- Holds a soft scraper lip in the base of a robot vacuum, so that it isn't dragged out by the floor.
- Datum: the base's inner floor for heights; the row of screw bosses for distances forward.
- Bosses: three, 6 across, tops at 6.5, 34 mm apart, with pilots for 2.6 mm screws.
- Lip: 80 long. Its flat foot, 1.2 thick, lies on the floor from 4 forward to beyond 10.
- Limits: a nozzle flange begins 11.0 forward, and a cover comes down to 10.1, with pockets over the screw heads.
- The lip must be pressed along its whole length, also between the screws.
- Dusty, dry. 100,000 a year.

The screws stand behind the lip, so the clamp works as a lever: it has to press in front and be propped behind. A flat strip on the bosses would never touch the foot, which lies 5.3 lower.

So the bar is a plate 1.6 thick with two ribs beneath. The front rib runs 8.8 ahead of the screws and ends at height 1.0, which squeezes the 1.2 foot by 0.2 along all 80 mm. The rear rib, 4.9 behind the screws, stands on the floor and stops the bar tipping backward. Both ribs also stiffen the plate over the 34 mm between screws. Their roots are rounded on the screws' side.

The plate is 84 long and ends 10.2 forward, 0.8 short of the nozzle's flange. Three plain 2.9 holes take the screws. It's moulded in ABS, and everything draws one way, so the tool needs no slides.

CAD program (CadQuery, mm):

```python
"""Clamp bar. Forward is +x; the base's inner floor lies at z = 11, and the row of screw bosses at x = 16."""

import math
import cadquery as cq

DRAFT = 1.0
RIB_DRAFT = 0.6
WALL = 2.0
THIN = 1.6
RIB = 1.2
INSIDE = 0.5
CLEAR_D = 2.9
BOSS_D = 6.0
BASE_Z = 9
FLOOR_Z = BASE_Z + WALL
BIN_Z = 23.5
MOUTH_FOAM_SET = 4.4
FRAME_Z = BIN_Z - MOUTH_FOAM_SET - THIN
LIP_L, LIP_T, BAR_X, BAR_FRONT, BAR_YS = 80, 1.2, 16, 26.2, (-34, 0, 34)


def lean(height, angle=DRAFT):
    return abs(height) * math.tan(math.radians(angle))


def rib(x, root, tip, t=RIB):
    """A rib along y, hanging from root down to tip, t thick at its tip."""
    more = lean(tip - root, RIB_DRAFT)
    return (
        cq.Workplane("YX", origin=(x, 0, root))
        .rect(LIP_L + 2 * more, t + 2 * more)
        .extrude(root - tip, taper=RIB_DRAFT)
    )


bar_back = BAR_X - 6
plan = cq.Sketch().rect(BAR_FRONT - bar_back, LIP_L + 4).vertices().fillet(2)

bar = (
    cq.Workplane("XY", origin=((bar_back + BAR_FRONT) / 2, 0, FRAME_Z))
    .placeSketch(plan)
    .extrude(THIN, taper=DRAFT)
    .union(rib(BAR_FRONT - 1.4, FRAME_Z, FLOOR_Z + LIP_T - 0.2, THIN))
    .union(rib(BAR_X - 4.9, FRAME_Z, FLOOR_Z))
)

# the inner root edge of each rib
bar = bar.edges(
    cq.selectors.NearestToPointSelector((BAR_X - BOSS_D / 2, 0, FRAME_Z))
    + cq.selectors.NearestToPointSelector((BAR_FRONT - 3, 0, FRAME_Z))
).fillet(INSIDE * THIN)

result = (
    bar.faces(">Z")
    .workplane(origin=(BAR_X, 0, FRAME_Z + THIN))
    .pushPoints([(0, y) for y in BAR_YS])
    .hole(CLEAR_D)
)
```
